A robot's upper arm turns about its own length. If the control fails, the joint must meet something solid before the cables inside are overtwisted. This part is the fixed half of that end stop.

Datum: the joint's axis and the reducer flange's outer face.
- The flange is 66 mm across, with six M3 screws on a 58 mm circle, 60° apart, whose button heads are 1.65 mm high. A boss of 50 mm rises inside it.
- The turning member's underside passes at 7.5 mm. From it hangs a round steel head, 8.5 mm across, at radius 29.8, down to 2.5 mm above the flange, its lower edge chamfered by 0.5 mm.
- In mid travel the head lies directly over one of the flange screws. It must pass freely 90° each way, and be stopped between 3 and 8° further on.
- Peak torque is 18 N m.
- Two per robot, 40 a year.

Stopping the head at both ends of its travel takes one ring segment on the side of the flange away from it. The segment spans 154°. The head's own radius adds about 8° at each end, so contact comes about 5° past the 90°.

The outline is flat, so it is cut by laser from 5 mm aluminium plate. At that thickness the head meets it over 2 mm of height, above its chamfer. Low button heads on top reach 6.65 mm and pass under the turning member at 7.5.

The inner radius of 25.3 mm clears the boss, and the outer one is flush with the flange. Three of the reducer's own screws, in longer form, hold the part through 3.4 mm holes, so the flange needs no new threads. At 18 N m the screws share about 620 N, on average some 46 MPa over three cores of 4.5 mm². The one nearest the blow takes most, about 470 N or 105 MPa, still far below the 480 MPa or so at which a screw of class 8.8 shears.

The part in CadQuery (millimetres):

```python
"""Roll stop. Lies on the reducer's flange, under three of its screws."""

import math
import cadquery as cq

SMALL = {"flange": 66, "pcd": 58, "screws": 6, "start": 30, "body": 50}
ROLL_STOP = 77
ROLL_STOP_T = 5
ROLL_STOP_HELD = (0, 1, 2)
CLEAR = {2: 2.4, 3: 3.4, 4: 4.5, 5: 5.5, 6: 6.6, 8: 9}


def sin(angle):
    return math.sin(math.radians(angle))


def cos(angle):
    return math.cos(math.radians(angle))


def circle(d, count, start=0, x=0):
    return [(x + d / 2 * cos(start + k * 360 / count), d / 2 * sin(start + k * 360 / count)) for k in range(count)]


def sector(r0, r1, half, height):
    """Part of a ring, half degrees to each side of x."""
    return (
        cq.Workplane("XY")
        .moveTo(r0 * cos(half), -r0 * sin(half))
        .lineTo(r1 * cos(half), -r1 * sin(half))
        .threePointArc((r1, 0), (r1 * cos(half), r1 * sin(half)))
        .lineTo(r0 * cos(half), r0 * sin(half))
        .threePointArc((r0, 0), (r0 * cos(half), -r0 * sin(half)))
        .close()
        .extrude(height)
    )


def flange_holes(unit):
    return circle(unit["pcd"], unit["screws"], unit["start"])


stop = (
    sector(SMALL["body"] / 2 + 0.3, SMALL["flange"] / 2, ROLL_STOP, ROLL_STOP_T)
    .faces(">Z")
    .workplane(origin=(0, 0, 0))
    .pushPoints([(y, -x) for x, y in (flange_holes(SMALL)[k] for k in ROLL_STOP_HELD)])
    .hole(CLEAR[3])
)

result = stop
```
